- Needed: a floor under the front of a drone's frame that also takes the front legs.
- Datum: frame centre; x forward, y to either side; mm. All is symmetrical about y = 0.
- Frame beams above: M4 screws from below at (238, ±30), (238, ±95) and (294, ±180).
- Legs below: at (226, ±148), four M4 each on a 28 × 48 rectangle, its short side turned 17° outward from x. A hard landing brings 640 N and 38 N·m per leg.
- On top: a weighing cell, M4 at (215, ±21); a circuit board, M3 at (257, ±65) and (297, ±65); a camera bracket, M4 at (351, ±20). Foam tape holds a flight controller, 34 (along x) × 72 at (323, 0), and a receiver and a power module, 32 (along x) × 40 each at (323, ±84); they need whole plate under them.
- Lower shell: M4 from below at (268, ±58) and (318, ±122).
- Water that gets in must run down into the lower shell, and leads must pass.
- 1,000 a year.

Everything here fastens to one flat plane, so a flat plate does the job without bends. I laser-cut it from 7075-T6 and anodise it.

The thickness follows from the leg screws. On the short side of their rectangle, 38 N·m over 28 mm and two screws is about 0.7 kN each. A 5 mm plate gives M4 threads seven turns in a strong alloy, so the legs, brackets and shell need no nuts. Only the six holes to the frame are clear, since those threads are in the beams.

The outline spreads to 378 mm where it meets the side beams and legs, then tapers forward to the camera. Its rear edge ends at the frame's cross beam and reaches further aft only at the legs and the weighing cell.

Three windows, two of 40 × 40 and one of 26 × 90 mm, save weight, pass leads and let water fall into the shell below.

CAD program (CadQuery, mm):

```python
"""Front deck. The nose points to -X, so the brief's x is negative here; z = 0 is the plate's underside, 40 below the frame's centre."""

import math
import cadquery as cq

BOTH = (-1, 1)
CLEAR = {3: 3.4, 4: 4.5, 5: 5.5, 6: 6.6}
FRAME_AT, FRAME_SLOPE = (-20, 0, 482), 11
BEAM_W = 20
HALF_WIDTH = 190
CROSS_X = 238
BEAM_Y = HALF_WIDTH - BEAM_W / 2
DECK_T = 5
DECKS = {  # half outlines (x outward, y, corner radius)
    -1: [(204, 34, 4), (228, 40, 4), (228, 112, 4), (198, 122, 6), (198, 189, 4), (304, 189, 3), (304, 160, 4), (362, 78, 8)],
    1: [(228, 189, 4), (304, 189, 3), (304, 78, 4), (345, 70, 8)]}
DECK_WINDOWS = {-1: [(280, 96, 40, 40), (280, -96, 40, 40), (278, 0, 26, 90)], 1: [(277, 79, 36, 14), (277, -79, 36, 14), (322, 0, 16, 80)]}  # all open into the bellies
DECK_SCREWS = {-1: [(CROSS_X, 30), (CROSS_X, 95), (294, BEAM_Y)], 1: [(CROSS_X, 30), (CROSS_X, 95), (CROSS_X - 4, BEAM_Y)]}
SKID = [(-320, 196, 19, 80), (-160, 196, 19, 50), (-90, 199, 90, 50), (165, 209, 90, 50), (250, 216, 19, 50), (360, 216, 19, 50), (348, 183, 288, 50)]
LEG_TOPS = {-1: (-226, 148), 1: (272, 148)}
FLANGE_BOLTS = [(a * 14, b * 24) for a in BOTH for b in BOTH]
BELLY_SCREWS = {-1: [(-268, 58), (-318, 122)], 1: [(266, 62), (324, 52)]}
CAMERA_X = -364
CAMERA_BOLT_Y = 20
CAMERA_BRACKET = (56, 20, 26, 90, [(13, s * 20, CLEAR[4]) for s in BOTH], [(18, s * CAMERA_BOLT_Y, CLEAR[3]) for s in BOTH] + [(16, 0, 9)])
HUB_BOARD = (140, 50, 1.6, [(a * 65, b * 20) for a in BOTH for b in BOTH])
HUB_BOARD_X = -277
CELL_BOLT = 21
FRONT_CELL_X = -215


def mirrored(half):
    return half + [(c[0], -c[1], *c[2:]) for c in reversed(half)]


def flange_holes(end, side):
    """A leg socket's bolts, square to the way the leg leans."""
    slope = math.radians(FRAME_SLOPE)
    x, y, z, _ = SKID[0 if end < 0 else -1]
    foot_x = (x - FRAME_AT[0]) * math.cos(slope) + (z - FRAME_AT[2]) * math.sin(slope)
    top_x, top_y = LEG_TOPS[end]
    lean = math.atan2(side * (y - top_y), foot_x - top_x)
    c, s = math.cos(lean), math.sin(lean)
    return [(top_x + u * c - v * s, side * top_y + u * s + v * c) for u, v in FLANGE_BOLTS]


end = -1

# plate
corners = [(end * x, y, r) for x, y, r in mirrored(DECKS[end])]
plate = cq.Workplane("XY").polyline([(x, y) for x, y, _ in corners]).close().extrude(DECK_T)
for x, y, r in corners:
    plate = plate.edges(cq.selectors.NearestToPointSelector((x, y, DECK_T / 2))).fillet(r)

# windows
for x, y, length, width in DECK_WINDOWS[end]:
    window = cq.Workplane("XY").center(end * x, y).rect(length, width).extrude(DECK_T).edges("|Z").fillet(6)
    plate = plate.cut(window)

# tapped holes
tapped_4 = [p for side in BOTH for p in flange_holes(end, side)]
tapped_4 += mirrored(BELLY_SCREWS[end])
tapped_4 += [(CAMERA_X + x, y) for x, y, _ in CAMERA_BRACKET[4]]
tapped_4 += [(FRONT_CELL_X, s * CELL_BOLT) for s in BOTH]
tapped_3 = [(HUB_BOARD_X - v, u) for u, v in HUB_BOARD[3]]

# clearance holes for the deck's own screws
screws = [(end * x, y) for x, y in mirrored(DECK_SCREWS[end])]

for points, d in ((tapped_4, 4), (tapped_3, 3), (screws, CLEAR[4])):
    plate = plate.faces(">Z").workplane(origin=(0, 0, DECK_T)).pushPoints(points).hole(d)

result = plate
```
